On each side of a robot's forearm is an open recess, with a belt drive in one and a loop of cable in the other. Both need the same lid, so 120 a year.

Zero is the wrist-bend axis on the forearm's mid-plane; x runs toward the wrist, z outward.

The recess rim lies at z = 46. Its outline is two arcs joined by tangents: radius 40 about x = 0, and radius 41 about x = −97.5. The recess floor is at z = 39, with M3 threads 7.5 mm deep at x = −49, y = ±28.

Pulleys on both arc centres, 26 mm across, and the cable loop reach z = 60.5. The belt stays within 13 mm of the x axis.

The lid only keeps fingers and dust out. Students will knock it. It must come off for belt service, and match a painted arm.

A lid with no load, 120 times a year, does not repay an injection mould. It is printed in ABS on its back, then sanded and painted.

The shell follows the rim's outline and rises from z = 46 to 64. With a 2.5 mm wall its roof is at 61.5 inside, 1 mm above the pulleys and cable. Sides that lean in by 10° and a 6 mm rounded edge leave no sharp corner to knock.

Two posts, 10.5 mm across, run from the roof down to the recess floor at z = 39. The screws therefore clamp against metal and don't bend the shell. At y = ±28 the posts stay 9 mm or more from the belt. Each screw head sits deep in its post, with 10 mm of plastic under it, so an M3 × 16 has 6 mm of thread.

The shape is symmetrical about the x axis, so one part fits both sides when turned over.

The part in build123d (millimetres):

```python
"""Fork cover. Here the wrist-bend axis is at x = 350, not 0, so every x is 350 more than in the brief; y and z are the same."""

import math
from collections import namedtuple
from build123d import *

CLEAR = {2.5: 2.9, 3: 3.4, 4: 4.5, 5: 5.5, 6: 6.6, 8: 9, 10: 11}
SPOT = {2.5: 5.2, 3: 6.5, 4: 8.2, 5: 9.5, 6: 11.5, 8: 14.5, 10: 18}  # counterbores
UP = (Align.CENTER, Align.CENTER, Align.MIN)


def grid(xs, ys):
    return [(x, y) for x in xs for y in ys]


def pair(half, middle=0):
    return middle - half, middle + half


def on(points, z=0):
    """Places on a face that looks up. A hole or screw goes down a place's z."""
    return [Pos(x, y, z) for x, y in points]


def disc(d, z0, z1, at=((0, 0),), mode=Mode.ADD):
    with Locations(*on(at, min(z0, z1))):
        Cylinder(d / 2, abs(z1 - z0), align=UP, mode=mode)


def outline(corners):
    """A face from corners (x, y); a third number is a chamfer there, or a radius if it is negative."""
    points, spans = [Vector(c[0], c[1]) for c in corners], []
    for k, (corner, here) in enumerate(zip(corners, points)):
        size = corner[2] if len(corner) > 2 else 0
        back, ahead = (points[k - 1] - here).normalized(), (points[(k + 1) % len(points)] - here).normalized()
        half = math.acos(max(-1, min(1, back.dot(ahead)))) / 2
        reach = size if size >= 0 else -size / math.tan(half)
        middle = here + (back + ahead).normalized() * (size - size / math.sin(half)) if size < 0 else None
        spans.append((here + back * reach, middle, here + ahead * reach))
    edges = []
    for (start, middle, end), following in zip(spans, spans[1:] + spans[:1]):
        if (end - start).length > 1e-6:
            edges.append(Edge.make_line(start, end) if middle is None else Edge.make_three_point_arc(start, middle, end))
        if (following[0] - end).length > 1e-6:
            edges.append(Edge.make_line(end, following[0]))
    face = Face(Wire(edges))
    return face if face.normal_at().Z > 0 else -face


def club(first, first_r, second, second_r):
    """Two circles and the tangents between them."""
    a, b = Vector(*first), Vector(*second)
    way = (b - a).normalized()
    lean = (first_r - second_r) / (b - a).length
    left, right = (way * lean + Vector(-way.Y, way.X) * (s * math.sqrt(1 - lean**2)) for s in (1, -1))
    return Face(Wire([
        Edge.make_line(a + right * first_r, b + right * second_r),
        Edge.make_three_point_arc(b + right * second_r, b + way * second_r, b + left * second_r),
        Edge.make_line(b + left * second_r, a + left * first_r),
        Edge.make_three_point_arc(a + left * first_r, a - way * first_r, a + right * first_r)]))


def raised(face, z0, z1, draft=0, mode=Mode.ADD):
    """Extrudes a face of the XY plane from z0 to z1; with a draft it narrows toward z1."""
    start = face.moved(Pos(0, 0, z0))
    return extrude(start if z1 > z0 else -start, abs(z1 - z0), taper=draft, mode=mode)


def hole(places, *wall):
    """Holes whose wall is given as (diameter, depth) from the mouth down."""
    tool = Solid.revolve(Plane.XZ * outline([(0, -wall[0][1]), *((d / 2, -z) for d, z in wall), (0, -wall[-1][1])]), 360, Axis.Z)
    with Locations(*places):
        add(tool, mode=Mode.SUBTRACT)


Bore = namedtuple("Bore", "kind place size depth above")
HOLE_TABLE = []  # every hole that was drawn, for those who program the machines


def listed(kind, places, size, depth, above=0):
    HOLE_TABLE.extend(Bore(kind, place, size, depth, above) for place in places)
    return places


def counterbore(places, m, grip, sink):
    """The places are the seats of the heads."""
    hole(listed("counterbore", places, m, grip, sink), (SPOT[m], -sink), (SPOT[m], 0), (CLEAR[m], 0), (CLEAR[m], grip))


FORE = 350
Belt = namedtuple("Belt", "teeth centres wide")  # HTD 3M, 1 to 1: teeth of each pulley
BELT_5 = Belt(24, 97.5, 6)
PRINT_WALL = 2.5
J5_MOTOR_X = FORE - BELT_5.centres
FORK_FACE = 46
FORK_FLOOR = 39
FORK_R = (41, 40)
FORK_COVER_TOP, FORK_COVER_SCREWS = 64, grid([301], pair(28))


def dome(face, z0, z1, draft, edge):
    with BuildPart() as body:
        raised(face, z0, z1, draft)
        fillet(body.faces().sort_by(Axis.Z)[-1].edges(), edge)
    return body.part


def cheek_outline(inset=0):
    return club((J5_MOTOR_X, 0), FORK_R[0] - inset, (FORE, 0), FORK_R[1] - inset)


FORK_COVER_GRIP = 10

with BuildPart() as cover:
    add(dome(cheek_outline(), FORK_FACE, FORK_COVER_TOP, 10, 6))
    add(dome(cheek_outline(PRINT_WALL), FORK_FACE, FORK_COVER_TOP - PRINT_WALL, 10, 6 - PRINT_WALL), mode=Mode.SUBTRACT)
    disc(10.5, FORK_FLOOR, FORK_COVER_TOP - 1.5, FORK_COVER_SCREWS)
    counterbore(on(FORK_COVER_SCREWS, FORK_FLOOR + FORK_COVER_GRIP), 3, FORK_COVER_GRIP, FORK_COVER_TOP - FORK_FLOOR)

result = cover.part
```
